A spraying drone of 37 kg lands on two level skids of 20 mm tube, and something must cap each of the four open tube ends and meet the ground there, in mud, sun and crop chemicals. Each end carries about 91 N at rest and more in a hard landing; from the skid's axis, the leg fittings reach 13 mm down and mustn't touch firm ground, and they begin 170 mm in from the tube's end. It should go on and off by hand without tools, and 4,000 are needed a year.

Rubber grips, cushions and seals the tube in one piece, and EPDM stands sun and water-based sprays. I press it from a charge in a mould that parts along its length, round a loose core.

The bore is 19.6 mm on a 20 mm tube and 48 mm deep. The stretch holds it on without glue, and a worn foot can be twisted off.

With an outside of 28 mm the skid's axis would stand 14 mm up and the leg fittings would clear a hard floor by 1 mm. That is too little. At rest with a full tank the skid, an aluminium tube with a 1.5 mm wall, bends 0.4 mm over the 150 mm between foot and fitting (91 x 150³ / (3 x 69,000 x 3,754)), and 4 mm of rubber squashes by roughly 0.5 mm, so the gap would be nearly gone. In a landing at three times that load the bend alone is 1.2 mm, and the fittings would strike the ground.

So the thick part is 40 mm across, which puts the axis 20 mm up and leaves a gap of 7 mm. In such a landing the skid's bend between the legs adds about 1.7 mm (273 x 169 x 51 / (69,000 x 3,754) x 188), and the 10 mm of rubber squashes by no more than about 3.8 mm (0.5 x 10/4 x 3), since it stiffens as it flattens. With the 1.2 mm that makes 6.7 mm, and the fittings stay clear. At 36 mm the same sum gives 5.9 mm against a gap of 5 mm. The drone stands 6 mm higher than it would on 28 mm feet, and no other part changes.

A solid 6 mm end keeps the tube's sawn edge from cutting through. From 26 mm on, the outside tapers to 23.6 mm at the open end. There are two shallow grooves round the thick part.

The part in OpenSCAD (millimetres):

```openscad
// Foot. The skid's axis is z: the closed end's outer face lies on z = 0, and the tube's end at z = 6.

$fn = 96;
eps = 0.01;

LEG_D = 20;
FOOT_L = 54;
FOOT_D = 40;  // keeps the leg fittings off the ground
FOOT_MOUTH_D = 23.6;
FOOT_END = 6;
FOOT_GROOVES = [9, 19];

r = FOOT_D / 2;
grooves = [for (z = FOOT_GROOVES) each [[r, z - 1], [r - 0.8, z - 0.5], [r - 0.8, z + 0.5], [r, z + 1]]];

module foot() {
    difference() {
        rotate_extrude()
            polygon([
                [0, 0], [r - 3, 0], [r, 3],
                each grooves,
                [r, 26], [FOOT_MOUTH_D / 2, FOOT_L], [0, FOOT_L]
            ]);
        translate([0, 0, FOOT_END])
            cylinder(d = LEG_D - 0.4, h = FOOT_L - FOOT_END + eps);
    }
}

foot();
```
